- Turns a sideways push of ±1.25 mm into an equal pull along a rod that leans 14 degrees from upright. The rod stands beside the pivot, and its top leans toward the pivot's side.
- Pivot: a steel pin of 2.95 standing out of a post. Between the post's face (datum) and the clip there are 8.7 mm.
- Rod: its swivel is 5 across and fills 1.5 to 6.5 from the post; a 2.95 journal goes on from there to a clip at 8.7.
- Push: comes at a ball 18.5 from the post, at right angles above the pivot at mid-stroke. The ball's stud has a 2.55 shank, 2 long.
- Rod and ball see up to 8 N each, at up to 1.4 strokes a second.
- Headroom above the pivot: 13.3 mm to the base's ceiling.
- Room below: a wheel turns under the outer end of the pivot, its upper face 3.3 mm below the pivot's axis.
- Oiled, in a closed wooden base. One per product, 200 a year.

Equal strokes ask for equal arms. At 7 mm they swing 10.3 degrees to each side. The rod leans, so the arms stand 76 degrees apart and not 90; each is then square to its own push at mid-stroke.

The swivel leaves a gap from 6.5 to 8.7, so the arms are a 2 mm plate at the outer end. Behind it a hub 5 across runs back 6.5 mm toward the post and passes the swivel by 2 mm. The ball pulls 14 mm outside the bearing's middle, a couple of 113 N mm, and the full 8.5 mm of bearing takes it. A bare plate would tip. Round the pivot the plate has a radius of 3 mm, which clears the wheel below by 0.3 mm.

It is milled from brass C360: hub, arms and all three holes in one set-up, so the holes are square to the plate. The corner between the arms has a 1.6 radius for the cutter. The stud's hole is 2.5, a press fit.

CAD program (CadQuery, mm):

```python
"""Bell crank, drawn at one end of its stroke: mid-stroke is 10.3 degrees further counter-clockwise.

The origin is on the pivot's axis at the plate's inner face, 6.6 from the post's face. x is sideways, y is up, and z points away from the post.
"""

import math
import cadquery as cq


def polar(r, angle, at=(0, 0)):
    return (at[0] + r * math.cos(math.radians(angle)), at[1] + r * math.sin(math.radians(angle)))


def bearing(a, b):
    return math.degrees(math.atan2(b[1] - a[1], b[0] - a[0]))


END_PLAY = 0.1
FLAT = 0.5  # the hub's radius is this much less than the plate's round the pivot
INSIDE_R = 1.6  # in the corners of small milled pieces
LEVER_T = 2
LEG_LEAN = 14
THROW = 1.25
LEVER_Y = 12.4  # the plate's outer face; like POST_Y, the post's face, it counts from the product's middle
PIN_D = 3
CRANK_ARM = 7
CRANK_HUB_R = 3
CRANK_EYE_R = 3
BALL_SEAT = 2.5
CRANK_HALF_SWING = math.degrees(math.asin(THROW / CRANK_ARM))
FINGER_TIP, CRANK_TIP = polar(CRANK_ARM, 90 - CRANK_HALF_SWING), polar(CRANK_ARM, 180 - LEG_LEAN - CRANK_HALF_SWING)
POST_Y = 21
CRANK_L = POST_Y - END_PLAY - LEVER_Y


def bar(a, b, ra, rb):
    """Two round ends and the tangents between them."""
    way, spread = bearing(a, b), math.degrees(math.acos((ra - rb) / math.dist(a, b)))
    return (
        cq.Workplane("XY")
        .moveTo(*polar(ra, way + spread, a))
        .threePointArc(polar(-ra, way, a), polar(ra, way - spread, a))
        .lineTo(*polar(rb, way - spread, b))
        .threePointArc(polar(rb, way, b), polar(rb, way + spread, b))
        .close()
    )


def bell_crank_plate():
    finger, leg = [bar((0, 0), tip, CRANK_HUB_R, CRANK_EYE_R).extrude(LEVER_T) for tip in (FINGER_TIP, CRANK_TIP)]
    corner = polar(CRANK_HUB_R * 1.5, (bearing((0, 0), FINGER_TIP) + bearing((0, 0), CRANK_TIP)) / 2)
    return (
        finger.union(leg)
        .edges("|Z")
        .edges(cq.selectors.NearestToPointSelector((*corner, LEVER_T / 2)))
        .fillet(INSIDE_R)
    )


hub = cq.Workplane("XY").circle(CRANK_HUB_R - FLAT).extrude(-(CRANK_L - LEVER_T))

result = (
    bell_crank_plate()
    .union(hub)
    .faces(">Z")
    .workplane(origin=(0, 0, 0))
    .pushPoints([(0, 0), CRANK_TIP])
    .hole(PIN_D)
    .faces(">Z")
    .workplane(origin=(0, 0, 0))
    .pushPoints([FINGER_TIP])
    .hole(BALL_SEAT)
)
```
